Switch, fuses and mechanism of a plug-in unit are built on one pan, then lowered into the case. Positions are x/z, from the case's left end (seen from behind) and underside.

- Poles: z 135, 250, 365.
- Switch-base screws, from pole height: x 700 (±48), 775 (+48), 870 (−48).
- Fuse-base screws: x 318, 401 (±48); 114 further right for class J.
- Mechanism feet: x 605, 745, 885 at z 461; 703, 747 at z 41. A forced handle twists the upper foot with 63.5 N m about a vertical axis.
- Barrier tabs, 30 × 2.4 mm: x 365, 585, 877 at z 192.5, 307.5, 422.5; x 785, 877 at z 77.5.
- Rear-wall holes: 353/368, 358/40, 358/495, 819.5/84, 846.5/84, 890/370. Mounting face 20 mm from wall.
- Wall rib: x 787 to 879; only its crown, x 806 to 860, stands 18.1 mm high. Screw holes 819.5/495, 846.5/495; 10.5 mm holes 819.5/84, 846.5/84 let the pan's standoffs through to the wall.
- Live strap: edge 913/243; 12.7 mm air.
- 1,500 yearly.

One flat plate holds every base in line with the switch shaft, and lets the whole switch be built on the bench. It is 1.9 mm DC01, laser cut so that all the holes come from one set-up, then folded and zinc plated.

- **Flanges:** 19 mm deep along top and bottom, ending 1 mm from the rear wall. They stiffen the 612 mm width, but stop 3 mm before the wall rib. Beyond them the rib's crown backs the plate from x 806 to 860.
- **Handle torque:** over the 280 mm between the outer upper feet, 63.5 / 0.28 = 227 N pulls on one end. Two screws into the rib hold the plate near the right-hand end.
- **Notch:** 22 × 74 mm in the right edge. It leaves 30 mm to the live strap, where the straight edge would leave 8 mm.
- **Slots:** 34 × 2.7 mm for the barrier tabs.
- **Fuse bases:** a second set of holes, 114 mm to the right, lets the same pan take class J fuses.

The part in CadQuery (millimetres):

```python
"""Pan."""

import cadquery as cq

SHEET = 1.52
HEAVY = 1.9
PLATE = 4.76
PLAY = 0.3
CLEAR = 7
CLINCH = 8.7
ROUTED_R = 2  # inside corners at the roots of the barrier tabs
LENGTH = 1067
RAIL_Z = 150
CLAMP_XS = (46, 833)
CLAMP_HOLES = [(-13.5, -66), (13.5, -66)]
RIB_XS = (72.5, CLAMP_XS[1])
RIB_W = 92
SHROUD_X, SHROUD_Z = 958, 236
SHROUD_W = 150
PAN_XS, PAN_ZS, STANDOFF = (293, 905), (22, 513), 20
PAN_SCREWS = [(358, 40), (358, 495), (353, 368), (890, 370)]
BARRIER_T = 2.4
ROTOR_X = 725
POLE_PITCH = 115
MIDDLE_POLE = 250
PAN_Y = SHEET + STANDOFF
POLE_ZS = [MIDDLE_POLE + i * POLE_PITCH for i in (1, 0, -1)]
FUSE_L = 295
CLASS_J_L = 181
FUSE_END = -53
PAD_X = -70
FUSE_X = FUSE_END - FUSE_L / 2
LOAD_X = 2 * FUSE_X - PAD_X
BOSS_Z = 48  # the screw bosses run into the side walls
LINE_BOSSES = [(x, side * BOSS_Z) for x, side in ((-25, -1), (-25, 1), (50, 1), (145, -1))]
LOAD_BOSSES = [(x, side * BOSS_Z) for x in (-76, 7) for side in (-1, 1)]
SHIELD_TAB = 152
TAB_L = 30
BARRIER_TABS = (-360, -140, SHIELD_TAB)
FLOOR_TABS = (60, SHIELD_TAB)
FLOOR_BARRIER_Z = POLE_ZS[2] - POLE_PITCH / 2
SHELF_Z = 70
MECH_Z = 437
FOOT_SCREW = 29
MECH_SCREW_XS, SHELF_SCREW_XS = (-120, 20, 160), (-22, 22)


def shifted(points, *origins):
    """Points (x, z) repeated from each origin."""
    return [(ox + x, oz + z) for ox, oz in origins for x, z in points]


RIB_SCREWS = [(RIB_XS[1] + x, PAN_SCREWS[1][1]) for x, _ in CLAMP_HOLES]  # hold the pan beside the mechanism
STANDOFFS = PAN_SCREWS + shifted(CLAMP_HOLES, (CLAMP_XS[1], RAIL_Z))
POLES = [(ROTOR_X, z) for z in POLE_ZS]
LOADS = shifted([(LOAD_X, 0)], *POLES)
BASE_SCREWS = shifted(LINE_BOSSES, *POLES) + shifted(LOAD_BOSSES, *LOADS)
FOOT_SCREWS = [(ROTOR_X + x, MECH_Z - PLATE + FOOT_SCREW) for x in MECH_SCREW_XS]
FOOT_SCREWS += [(ROTOR_X + x, SHELF_Z - FOOT_SCREW) for x in SHELF_SCREW_XS]


def holes(d, points):
    """Round cutters through the face of the pan."""
    return cq.Workplane("XZ").pushPoints(points).circle(d / 2).extrude(-(PAN_Y + 1))


def block(xs, ys, zs):
    size = [b - a for a, b in (xs, ys, zs)]
    return cq.Workplane("XY").box(*size, centered=False).translate((xs[0], ys[0], zs[0]))


low, high = PAN_ZS
inside = (
    block(PAN_XS, (SHEET + 1, PAN_Y - HEAVY), (low + HEAVY / 2, high - HEAVY / 2))
    .edges("|X and >Y")
    .fillet(HEAVY)
)
pan = (
    block(PAN_XS, (SHEET + 1, PAN_Y), (low - HEAVY / 2, high + HEAVY / 2))
    .edges("|X and >Y")
    .fillet(2 * HEAVY)
    .cut(inside)
)

for z in PAN_ZS:  # the flanges end short of the rib
    pan = pan.cut(block((RIB_XS[1] - RIB_W / 2 - 3, LENGTH), (0, PAN_Y + 1), (z - 5, z + 5)))
pan = pan.cut(block((SHROUD_X - SHROUD_W / 2, LENGTH), (0, PAN_Y + 1), (SHROUD_Z - 30, SHROUD_Z + 44)))

tabs = [(x, z + POLE_PITCH / 2) for x in BARRIER_TABS for z in POLE_ZS] + [(x, FLOOR_BARRIER_Z) for x in FLOOR_TABS]
pan = pan.cut(
    cq.Workplane("XZ")
    .pushPoints(shifted(tabs, (ROTOR_X, 0)))
    .rect(TAB_L + 2 * ROUTED_R, BARRIER_T + PLAY)
    .extrude(-(PAN_Y + 1))
)

pan = pan.cut(holes(CLINCH, STANDOFFS + FOOT_SCREWS))
pan = pan.cut(holes(CLEAR, RIB_SCREWS))
# second set of fuse-base holes: class J is set at the works, without the terminal pin that admits only class R fuses
pan = pan.cut(holes(5.5, BASE_SCREWS + shifted(shifted(LOAD_BOSSES, *LOADS), (FUSE_L - CLASS_J_L, 0))))

result = pan
```
